A welding robot's elbow body swings on a level axis; the forearm's roll axis runs 150 mm above, square to it. From their crossing in plan, left and right seen from the front: the elbow reducer (spigot 150, twelve M8 on 170) seats 60 left, and its motor (pilot 95, four M8 on 125) at mid-plane, facing right. The forearm housing (pilot 90, twelve M6 on 119, in threes 15° apart on the diagonals) mounts 307 ahead. A motor plate mounts 95 behind, with M6 at (0, 45), (±63, -30) and (-42, -62) from the roll axis. A 44 x 7 mm bearing for a steel shaft, fixed 439 mm further forward, starts 44 behind.

A feeder rests 62 above the roll axis on four M8, 50 x 60, centred 100 ahead, with 300 N. The elbow peaks at 1,500 Nm. A 28 mm wide horn on the link, 116 mm from the elbow axis, its tip 77 left, must stop after 315°, against two 40 x 20 mm buffers on M8 studs. The body also carries a junction box, four cable clamps, an earth stud, an M12 oil plug, an M6 gauge cartridge and a cover over the belts. 900 a year.

The body rides at the end of the link arm, so it should be light, and it has to be hollow for shafts and belts. I make it a cored sand casting in A356 with 8 mm walls, about 142 mm wide at the rear and narrowing to a 134 mm nose.

A 16 mm bulkhead near the rear carries the shaft bearing. Aluminium outgrows the steel shaft: 439 mm x 11.5 x 10⁻⁶ x 25 K = 0.13 mm. The outer ring therefore floats in a seat of 44.01 mm, with 1.5 mm of spare depth.

Of the full turn, 315° is travel, so both stop buffers share one wedge in the 45° that is left. At peak torque the horn pushes with 1,500 / 0.116 = 13 kN. A rib 42 mm thick carries the wedge and ends just short of the horn's tip.

The reducer and motor seats are both milled in the first set-up, which keeps them on one axis. Raised pads take the feeder, so only small faces need milling.

The model, in build123d:

```python
"""Arm housing. The origin lies on the roll axis, above the elbow axis; x points right as seen from the front, y up and z ahead."""

import functools
import math
from collections import namedtuple
from build123d import *

ELBOW_OFFSET = 150
PITCH = {3: 0.5, 4: 0.7, 5: 0.8, 6: 1, 8: 1.25, 10: 1.5, 12: 1.5, 16: 2, 20: 1.5, 36: 1.5}
CLEAR = {3: 3.4, 4: 4.5, 5: 5.5, 6: 6.6, 8: 9, 10: 11}
PRESS = 0.02
LEAD_IN = 0.5
GAUGE_REACH = 18
Reducer = namedtuple("Reducer", "d thick spigot deep nose out rear face case_bolts out_bolts tapped input race races ring dowel")
ELBOW = Reducer(190, 18, 150, 30, 26, 124, -28, 34, (170, 12, 8), (88, 12, 8), 17, 36, 6, (-25, 4), (153, 2), (6, 54, 15))
Motor = namedtuple("Motor", "side body cap cap_d flange notch pilot bolts screw shaft reach key sockets swivel")
ELBOW_MOTOR = Motor(110, 182, 56, 100, 12, 20, 95, 125, 8, 22, 40, 6, ((23, 15, 162), (17, -19, 162)), 0)
BELT_SPAN = 46.9
PILOT_DEEP = 3
Buffer = namedtuple("Buffer", "d long thread stud")
A3_BUFFER = Buffer(40, 20, 8, 8)
Horn = namedtuple("Horn", "r wide tip web web_w level stops buffer")  # cast on the link arm; its flank meets a buffer at each end of its 315 degrees; stops: angle and side
HEAD_HORN = Horn(116, 28, -77, -94, 20, -94, ((-41, 1), (4, -1)), A3_BUFFER)
ARM_REAR, ARM_FRONT, ARM_WALL, NOSE_D, NOSE_T, NOSE_BOLTS = -95, 307, 8, 134, 14, 119
ARM_ROWS = [(-95, 71, -78, 54, 28, 45), (-19, 71, -79, 54, 28, 45), (57, 69, -78, 53, 27, 45),  # along, half width, bottom, top, upper and lower corner
            (133, 68, -75, 55, 29, 46), (209, 68, -71, 61, 41, 52), (295, 65.5, -65.5, 65.5, 64, 64)]
ELBOW_R, ELBOW_LEFT, BULKHEAD, FEEDER_PAD = 108, -60, (-44, -28), 62
STOP_LUG, STOP_LUG_END, STOP_LUG_ROOT = [(99, -4.2), (170, -33.6), (170, 33.6), (99, 4.2)], -115, 2  # a wedge between both A3 buffers, its free end and its fillet
STOP_RIB, STOP_RIB_IN, STOP_RIB_FACES = [(90, 44), (179, -16, 4), (151, -98), (55, -98)], 98, (-72, -30)  # carries the wedge, and ends just short of the horn's tip
ROLL_BEARING = (32, 44, 7)  # a 68/32
ROLL_SEAT = (ROLL_BEARING[1] + PRESS / 2, ROLL_BEARING[2] + 1.5)  # its outer ring floats: the warm arm outgrows the shaft by 0.13
MOTOR_ANGLES = (270, 30, 150)
WRIST_BOLTS = 118
HERE, SIDE, FRONT, FLIP = Location(), Plane.YZ.location, Plane.XZ.location, Rot(X=180)
CUT, KEEP = Mode.SUBTRACT, Mode.INTERSECT


def facing(at, out, across=None):
    """The frame of a face: z points out of it."""
    return Plane(origin=at, z_dir=out, x_dir=across or ((0, 1, 0) if out[0] else (1, 0, 0))).location


def up(z):
    return Pos(0, 0, z)


def polar(r, angle):
    return r * math.cos(math.radians(angle)), r * math.sin(math.radians(angle))


def circle(d, count, start=0):
    return [polar(d / 2, start + 360 * k / count) for k in range(count)]


def corners(w, h, r=None, x=0, y=0):
    return [(x + i * w / 2, y + j * h / 2, *([r] if r else [])) for i, j in ((1, 1), (-1, 1), (-1, -1), (1, -1))]


LEFT, RIGHT, TOP, UNDER = (-1, 0, 0), (1, 0, 0), (0, 1, 0), (0, -1, 0)
A3_MOTOR = facing((0, -ELBOW_OFFSET, 0), RIGHT, (0, 0, 1))
A3_CASE = facing((ELBOW_LEFT, -ELBOW_OFFSET, 0), LEFT)
ARM_WINDOW = facing((-73, 0, -68), LEFT)
BOX_SEAT = facing((18, -78, 142), UNDER)
A3_GAUGE = A3_MOTOR * Rot(Z=90) * Pos(HEAD_HORN.r + 4, 0, HEAD_HORN.tip + GAUGE_REACH)
LIMB = 26
BRANCH = 15.5
TWIG = 11.5
ARM_CLAMP = facing((-20, -74, 232), UNDER, (0, 0, 1))
SIDE_CLAMPS = [(BRANCH, Pos(26, -34, z) * Rot(Z=-30) * facing((46, 0, 0), RIGHT)) for z in (100, -30)] + [(TWIG, facing((-73, 10, 10), LEFT))]
ELBOW_PLUG = facing((-18, -ELBOW_OFFSET, 6 - ELBOW_R), (0, 0, -1))  # fills or drains as the arm is turned
EARTH_PAD = facing((-73, 39, -72), LEFT)
Holes = namedtuple("Holes", "on spots d depth kind head sink", defaults=("clear", 0, 0))
MIDDLE = [(0, 0)]
NOSE_SPOTS, WRIST_SPOTS = ([polar(d / 2, a + b) for a in (45, 135, 225, 315) for b in (-15, 0, 15)] for d in (NOSE_BOLTS, WRIST_BOLTS))
MOTOR_PLATE_SPOTS = [(0, 45), (-63, -30), (63, -30), (-42, -62)]
ARM_WINDOW_SPOTS = corners(44, 36)
TRAY_SPOTS = corners(50, 60, y=-100)


def mirrored(spots):
    """The same spots, seen from the other side."""
    return [(x, -y) for x, y in spots]


def clamp_taps(on, bore, depth=12, kind="tap"):
    return Holes(on, circle(bore + 19, 2), 5, depth, kind)


def case_taps(on, gear, depth):
    return Holes(on, circle(*gear.case_bolts[:2]), gear.case_bolts[2], depth, "tap")


def motor_taps(on, motor, depth, kind="tap"):
    return Holes(on, circle(motor.bolts, 4, 45), motor.screw, depth, kind)


def gauge_tap(on, depth):
    return Holes(on, MIDDLE, 6, depth, "tap through")


def buffer_tap(on, buffer):
    return Holes(on, MIDDLE, buffer.thread, buffer.stud + 1, "tap")


def buffer_taps(axis, horn):
    """The buffers' seats, square to the way that the horn comes."""
    return {f"buffer {k}": buffer_tap(axis * Rot(Z=angle) * facing((horn.r, side * (horn.wide / 2 + horn.buffer.long), horn.level), (0, -side, 0)), horn.buffer)
            for k, (angle, side) in enumerate(horn.stops, 1)}


ARM_HOLES = {
    "case": case_taps(A3_CASE, ELBOW, 19), "motor": motor_taps(A3_MOTOR, ELBOW_MOTOR, 15),
    "nose": Holes(up(ARM_FRONT), NOSE_SPOTS, CLEAR[6], NOSE_T),
    "rear": Holes(up(ARM_REAR) * FLIP, mirrored(MOTOR_PLATE_SPOTS), 6, 13, "tap"),
    "tray": Holes(facing((0, FEEDER_PAD, 0), TOP), TRAY_SPOTS, 8, 15, "tap"),
    "window": Holes(ARM_WINDOW, ARM_WINDOW_SPOTS, 4, 7, "tap"),
    "oil": Holes(ELBOW_PLUG, MIDDLE, 12, 13, "tap"), "oil way": Holes(ELBOW_PLUG, MIDDLE, 8, 58),
    "box": Holes(BOX_SEAT, [(-8, -20), (-8, 20)], 5, 10, "tap"),
    "gauge": gauge_tap(A3_GAUGE, 13), **buffer_taps(A3_MOTOR, HEAD_HORN),
    "clamp": clamp_taps(ARM_CLAMP, LIMB), "earth": Holes(EARTH_PAD, MIDDLE, 5, 8, "tap"),
    **{f"side clamp {k + 1}": clamp_taps(on, bore) for k, (bore, on) in enumerate(SIDE_CLAMPS)}}


def closed(arcs):
    """A face bounded by these arcs (start, middle, end) or points, joined by straight lines."""
    edges = []
    for this, following in zip(arcs, arcs[1:] + arcs[:1]):
        if len(this) == 3:
            edges.append(Edge.make_three_point_arc(*this))
        if (Vector(this[-1]) - Vector(following[0])).length > 1e-6:
            edges.append(Edge.make_line(this[-1], following[0]))
    return Face(Wire(edges))


def outline(points):
    """A polygon; a third number rounds that corner."""
    arcs = []
    for before, (x, y, *r), after in zip(points[-1:] + points[:-1], points, points[1:] + points[:1]):
        p = Vector(x, y)
        a, b = (Vector(*before[:2]) - p).normalized(), (Vector(*after[:2]) - p).normalized()
        half = math.radians(a.get_angle(b)) / 2
        arcs.append([p + a * (r[0] / math.tan(half)), p + (a + b).normalized() * (r[0] / math.sin(half) - r[0]), p + b * (r[0] / math.tan(half))] if r else [p])
    return closed(arcs)


def wrapped(circles, grow=0):
    """The outline of a band led anticlockwise round circles (x, y, r); a negative r is a hollow."""
    ways = [math.degrees(math.atan2(b[1] - a[1], b[0] - a[0]) - math.acos((a[2] - b[2]) / math.dist(a[:2], b[:2]))) for a, b in zip(circles, circles[1:] + circles[:1])]
    arcs = []
    for (x, y, r), start, end in zip(circles, ways[-1:] + ways[:-1], ways):
        sweep = (end - start) % 360 - 360 * (r < 0)
        arcs.append([Vector(x, y) + Vector(polar(r + grow, start + sweep * t)) for t in (0, 0.5, 1)])
    return closed(arcs)


def box_section(row, wall=0):
    z, half, bottom, top, upper, lower = row
    return up(z) * outline([(half - wall, top - wall, upper - wall), (wall - half, top - wall, upper - wall), (wall - half, bottom + wall, lower - wall), (half - wall, bottom + wall, lower - wall)])


def prism(sketch, z0, z1, on=HERE, mode=Mode.ADD):
    sketch = outline(sketch) if isinstance(sketch, list) else sketch
    extrude(on * up(z0) * sketch, z1 - z0, dir=on.z_axis.direction, mode=mode)


def disc(d, z0, z1, on=HERE, mode=Mode.ADD):
    prism(Face(Wire.make_circle(d / 2)), z0, z1, on, mode)


def turned(profile, on=HERE, mode=Mode.ADD):
    """Revolves a profile of (radius, z) about the frame's z."""
    revolve(on * FRONT * (outline(profile) if isinstance(profile, list) else profile), on.z_axis, mode=mode)


def seat(d, depth, on, above=0):
    """A bored seat with its lead-in."""
    turned([(0, -depth), (d / 2, -depth), (d / 2, -LEAD_IN), (d / 2 + LEAD_IN, 0), (d / 2 + LEAD_IN, above + 0.1), (0, above + 0.1)], on, CUT)


def drilled_depth(holes):
    return holes.depth + {"tap": 2 * PITCH.get(holes.d, 0), "ream": 0.8}.get(holes.kind, 0)


def drill(*patterns):
    for h in patterns:
        steps = [(h.head, h.sink)] * bool(h.head) + [(h.d, h.depth)]
        steps += [(h.d - PITCH[h.d] if h.kind == "tap" else h.d - 0.2, drilled_depth(h))] if h.kind in ("tap", "ream") else []
        profile = [(d / 2, -z) for (d, end), start in zip(steps, [0] + [z for _, z in steps]) for z in (start, end)]
        tool = Solid.revolve(FRONT * outline([(0, 0), *profile, (0, profile[-1][1])]), 360, Axis.Z)
        add([h.on * Pos(x, y) * tool for x, y in h.spots], mode=CUT)


ARM_COVER = corners(56, 48, 6)
FEEDER_PADS = [corners(76, 22, 8, y=y) for y in (-130, -70, 50)]


def screw_pockets(floor, z0, z1, half):
    """Four pockets on the diagonals, for the screws of a flange."""
    for angle in (45, 135, 225, 315):
        window = Solid.make_loft([(Rot(Z=angle) * SIDE * up(r) * outline(corners(2 * half * r / 60, z1 - z0, 6, y=(z0 + z1) / 2))).outer_wire() for r in (30, 100)], True)
        add(window - Solid.make_cylinder(floor, z1 + 1), mode=CUT)


@functools.cache
def arm_room():
    with BuildPart() as part:
        loft([box_section(row, ARM_WALL) for row in ARM_ROWS])
        turned([(0, BULKHEAD[1]), (100, BULKHEAD[1]), (100, 160), (38, 228), (38, ARM_FRONT), (0, ARM_FRONT)], mode=KEEP)
        disc(ELBOW.d + 6, -30, 20, A3_CASE, CUT)
        for name in ("tray", "box", "clamp", "side clamp 1", "side clamp 2", "side clamp 3"):
            holes = ARM_HOLES[name]
            for spot in holes.spots:
                disc(2 * holes.d + 4, -drilled_depth(holes) - 6, 0, holes.on * Pos(spot), CUT)
        disc(76, 260, ARM_FRONT + 1)
        disc(38, BULKHEAD[0] - 1, BULKHEAD[1] + 1)
        prism(wrapped([(*polar(r, a + b), size) for a in sorted(MOTOR_ANGLES) for r, b, size in ((BELT_SPAN, 0, 21), (62, 60, -27))]), ARM_REAR - 1, BULKHEAD[0])
        prism(corners(26, 40, 5, y=2), -45, 1, ARM_WINDOW)
    return part.part


def stop_lug():
    with BuildPart() as part:
        prism(STOP_RIB, *STOP_RIB_FACES)
        disc(2 * STOP_RIB_IN, STOP_RIB_FACES[0], ELBOW_LEFT, mode=CUT)
        prism(STOP_LUG, STOP_LUG_END, STOP_RIB_FACES[0], Rot(Z=sum(angle for angle, _ in HEAD_HORN.stops) / 2))
        root = part.faces().filter_by(Plane.XY).sort_by(Axis.Z)[1].inner_wires()[0].edges().sort_by(Axis.Y)
        fillet([root[0], root[-1]], STOP_LUG_ROOT)
    return part.part


@functools.cache
def arm_casting():
    room, lug = arm_room(), stop_lug()
    with BuildPart() as part:
        loft([box_section(row) for row in ARM_ROWS])
        disc(NOSE_D, ARM_FRONT - NOSE_T, ARM_FRONT)
        screw_pockets(46, 240, ARM_FRONT - NOSE_T, 37)
        turned([(0, 0), (ELBOW_R - 2, 0, 10), (ELBOW_R, ELBOW_LEFT), (0, ELBOW_LEFT)], A3_MOTOR)
        add(A3_MOTOR * lug)
        prism([(-21, -13), (10, -13, 2), (10, 0, 2), (-10, 0), (-13, 10), (-21, 10)], -10, 10, A3_GAUGE * FRONT)
        prism(corners(34, 132, 4, 7, 168), 60, 70, SIDE)  # name panel
        for z in (164, 214):
            turned([(0, 50), (12, 50), (10, 69, 2), (4, 69), (4, 66), (0, 66)], Pos(0, -33, z) * SIDE)
        for pad in FEEDER_PADS:
            prism(pad, -12, 0, ARM_HOLES["tray"].on)
        prism(ARM_COVER, -10, 0, ARM_WINDOW)
        disc(16, -14, 0, EARTH_PAD)
        prism(corners(26, 60, 5, x=-8), -10, 0, BOX_SEAT)
        prism(corners(LIMB + 32, 22, 5), -14, 0, ARM_CLAMP)
        for bore, on in SIDE_CLAMPS:
            prism(corners(bore + 32, 22, 5), -12, 0, on)
        add(room, mode=CUT)
        turned([(0, 10), (ELBOW.spigot / 2 - 3, 10), (ELBOW.spigot / 2 - 3, 2 - ELBOW.deep), (44, 2 - ELBOW.deep), (44, ELBOW_LEFT), (0, ELBOW_LEFT)], A3_CASE, CUT)
    return part.part


casting = arm_casting()
with BuildPart() as part:
    add(casting)
    disc(ELBOW.d + 3, 0, 30, A3_CASE, CUT)
    seat(ELBOW.spigot, ELBOW.deep + 1, A3_CASE)
    seat(ELBOW_MOTOR.pilot, -ELBOW_LEFT, A3_MOTOR)
    seat(90, PILOT_DEEP + 1, up(ARM_FRONT))
    seat(*ROLL_SEAT, up(BULKHEAD[0]) * FLIP)
    disc(20, 0, 8, ELBOW_PLUG, CUT)
    drill(*ARM_HOLES.values())

result = part.part
```
